A jib arm hangs partly from a sloping tie, and this is the tie's long member. Take the axis of its outer bolt as datum: an M16 bolt, level and across the jib, between two lugs 30.5 mm apart. The other end stops 1605 mm away against the collar of a threaded stud, 48 mm in diameter, whose spigot of 21.5 mm runs 30 mm into the member. A fillet weld joins the member to the collar and carries the pull. The pull is 25 kN with the rated load at the jib's tip, and it comes and goes with every lift. It works indoors, and 200 are needed a year.

The member is only ever pulled, so I look for section at the bolt hole, a bore for the spigot and flat flanks for the lugs. A 30 mm square tube with a 4 mm wall gives all three. It fits between the lugs with 0.5 mm to spare, and its 22 mm bore centres the spigot.

The full section is 389 mm², or 64 MPa. The 16.5 mm hole through both walls leaves 257 mm² and 97 MPa. The bolt presses on the two walls with 25,000 / (2 x 4 x 16) = 195 MPa, which is why I choose S355. The tube runs 25 mm past the bolt's axis, so 16.7 mm of wall stands behind the hole. The work is one sawn length of 1630 mm and one drilling.

CAD program (CadQuery, mm):

```python
"""Brace. Its stud end lies on z = 0; the outer bolt's axis, the brief's datum, runs along x at z = 1605."""

import cadquery as cq

CLEAR = {4: 4.5, 5: 5.5, 6: 6.6, 8: 9, 10: 11, 12: 13, 16: 16.5, 20: 22}  # holes for screws
BRACE = (30, 30, 4, 6)
BRACE_L = 1630
BRACE_TAIL = 25


def tube(size, length):
    width, height, wall, radius = size
    outer = cq.Workplane("XY").rect(width, height).extrude(length).edges("|Z").fillet(radius)
    inner = (
        cq.Workplane("XY")
        .rect(width - 2 * wall, height - 2 * wall)
        .extrude(length)
        .edges("|Z")
        .fillet(radius - wall)
    )
    return outer.cut(inner)


bolt_hole = (
    cq.Workplane("YZ", origin=(0, 0, BRACE_L - BRACE_TAIL))
    .circle(CLEAR[16] / 2)
    .extrude(BRACE[0], both=True)
)
brace = tube(BRACE, BRACE_L).cut(bolt_hole)

result = brace
```
